A wedge gate valve shuts against two of these rings, one on each side, so 6,000 are needed a year. Measured from the sealing face, the ring's back rests on a pocket floor 11 mm behind; the pocket is 154 mm across and 4.5 mm deep, in a cast-steel body. The port behind it is 140 mm across with a 2 mm bevel at its edge, and the ring must be joined there pressure-tight. A hardened chromium-steel wedge slides across the face and presses on it with about 55 kN when forced shut against line pressure, in water, oil or steam up to 300 °C. The face is ground and lapped once the ring is in place.

The ring has to weld to cast steel without cracking, resist rust and run against a hardened wedge. Stainless steel 304 welds readily, and its softer face differs from the wedge's. It is turned from thick tube, which wastes little metal on a ring with a 140 mm hole.

At 153.9 mm outside it drops into its pocket with 0.1 mm of play. A 2 mm chamfer on the bore at the back makes a V-groove with the port's bevel, so the seal weld is laid from the port, away from the sealing face. The ring stands 6.5 mm proud of the pocket, so the wedge clears the pocket's rim. Between its 0.5 mm edge chamfers the face has 2,750 mm², and 55 kN gives 20 MPa, about a tenth of the steel's yield when cold and a sixth at 300 °C, where the yield falls to some 125 MPa.

The part in CadQuery (millimetres):

```python
"""Seat ring."""

import cadquery as cq

SEAT_D = 140  # bore, the same as the port behind the ring
EDGE = 0.5
RING_D = 153.9
RING_T = 11
WELD = 2  # bevel on ring and port for the seal weld

ring = (
    cq.Workplane("XY")
    .circle(RING_D / 2)
    .circle(SEAT_D / 2)
    .extrude(RING_T)
    .faces(">Z")
    .edges(cq.selectors.RadiusNthSelector(0))
    .chamfer(WELD)
    .edges("%CIRCLE")
    .filter(lambda e: e.radius() > RING_D / 2 - EDGE or e.Center().z < EDGE)
    .chamfer(EDGE)
)

result = ring
```
